- 25 a year, for the display hood of an indoor clinic station. The part is the hood's outer skin on the user's right.
- Datum: x forward from the cabinet's back, y right from the middle, z from the floor, in mm.
- Waist post: face y = 572, M6 threads at (x, z) = (785.5, 1499) and (785.5, 1677).
- Two hood posts: face y = 690, M6 threads at x = 937.5 and 1263, z = 1531.5.
- 8 mm spacers stand on all these threads.
- Roof flange: face y = 698, M6 nuts at (937.5, 1660) and (1263, 1625). The roof line falls 6.2° forward from z = 1703 at x = 785.
- Brow bar: face x = 1358, M6 thread at y = 603, z = 1558.
- Front panel: face x = 1360, edge y = 589, z = 1369 to 1640.
- Inner skin to overlap: faces y = 574 at the waist, x = 801 at the rear, y = 692 at the side and x = 1355 at the front; rear corner radius 112, front corner radius 77; top edge z = 1440 from the waist to x = 1276, and 1395 from there round the front corner.
- Load: its own weight and hands.

One skin has to run from the waist post, round the side, to the front panel. It is 2 mm 5052, laser-cut, rolled at both curves, then folded at the waist and powder-coated white.

The spacers put its inner faces at y = 580 and 698, so the waist flange and the side lie flat on them. From the waist it steps outward at x = 797 and turns forward with a 112 mm radius. The front corner has 80 mm, close to the 77 mm of the skin inside, so the gap stays narrow round the bend. The front return ends at y = 590, 1 mm from the front panel.

The top edge follows the roof line. The lower edge rises 6.2° forward, from z = 1304 to 1369, where it meets the front panel's lower edge. It overlaps the inner skin by at least 79 mm as far as x = 1276, and by at least 25 mm from there round the front corner. Seven 6.6 mm holes take the M6 screws.

The part in CadQuery (millimetres):

```python
"""Hood side right."""

import math
import cadquery as cq

CLEAR = {3: 3.4, 4: 4.5, 5: 5.5, 6: 6.6, 8: 9}
SHEET, BEND = 2, 2
HALF = 700  # half the width
STEP = 8  # length of the spacers under this skin
SLOPE = 6.2
FALL = math.tan(math.radians(SLOPE))
RIDGE_X, RIDGE_Z = 785, 1703
HOOD_SEAM_Z = 1307
EDGE_DROP = 26
HOOD_REAR_X, HOOD_FRONT_X, HOOD_LOW_Z = 797, 1360, 1178
HOOD_REAR_R, HOOD_FRONT_R, HOOD_JOINT_Y = 112, 80, 590
WAIST_Y = 572
WAIST_X = 760
WAIST_WHITE_SCREWS = ((785.5, 1499), (785.5, 1677))
POST_XS, POST_SCREW_Z = (937.5, 1263), 1531.5
BAR_Z = 1558
BROW_END_SCREW = 603


def top_z(x):
    return RIDGE_Z - abs(x - RIDGE_X) * FALL


def hood_seam_z(x):
    return HOOD_SEAM_Z + (x - RIDGE_X) * FALL


HOOD_ROOF_POINTS = [(x, top_z(x) - EDGE_DROP) for x in POST_XS]

waist, front = WAIST_Y + SHEET + STEP, HOOD_FRONT_X + 1

# centres of the bends
waist_bend_x, waist_bend_y = HOOD_REAR_X - BEND, waist + BEND
rear_bend_x, rear_bend_y = HOOD_REAR_X + HOOD_REAR_R, HALF - HOOD_REAR_R
front_bend_x, front_bend_y = HOOD_FRONT_X - HOOD_FRONT_R, HALF - HOOD_FRONT_R

# the bent sheet seen from above: along its outer face, then back along the inner one
plan = (
    cq.Workplane("XY", origin=(0, 0, HOOD_LOW_Z))
    .moveTo(WAIST_X, waist)
    .lineTo(waist_bend_x, waist)
    .tangentArcPoint((HOOD_REAR_X, waist_bend_y), relative=False)
    .lineTo(HOOD_REAR_X, rear_bend_y)
    .tangentArcPoint((rear_bend_x, HALF), relative=False)
    .lineTo(front_bend_x, HALF)
    .tangentArcPoint((HOOD_FRONT_X, front_bend_y), relative=False)
    .lineTo(HOOD_FRONT_X, HOOD_JOINT_Y)
    .lineTo(HOOD_FRONT_X - SHEET, HOOD_JOINT_Y)
    .lineTo(HOOD_FRONT_X - SHEET, front_bend_y)
    .tangentArcPoint((front_bend_x, HALF - SHEET), relative=False)
    .lineTo(rear_bend_x, HALF - SHEET)
    .tangentArcPoint((HOOD_REAR_X + SHEET, rear_bend_y), relative=False)
    .lineTo(HOOD_REAR_X + SHEET, waist_bend_y)
    .tangentArcPoint((waist_bend_x, waist - SHEET), relative=False)
    .lineTo(WAIST_X, waist - SHEET)
    .close()
    .extrude(RIDGE_Z + 1 - HOOD_LOW_Z)
)

view = (
    cq.Workplane("XZ")
    .polyline([
        (WAIST_X, hood_seam_z(WAIST_X)),
        (front, hood_seam_z(front)),
        (front, top_z(front)),
        (RIDGE_X, RIDGE_Z),
        (WAIST_X, top_z(WAIST_X)),
    ])
    .close()
    .extrude(-(HALF + 1))
)

side_holes = (
    cq.Workplane("XZ")
    .pushPoints([*WAIST_WHITE_SCREWS, *HOOD_ROOF_POINTS, *[(x, POST_SCREW_Z) for x in POST_XS]])
    .circle(CLEAR[6] / 2)
    .extrude(-(HALF + 1))
)

brow_hole = (
    cq.Workplane("YZ", origin=(HOOD_FRONT_X, 0, 0))
    .center(BROW_END_SCREW, BAR_Z)
    .circle(CLEAR[6] / 2)
    .extrude(-SHEET)
)

result = plan.intersect(view).cut(side_holes).cut(brow_hole)
```
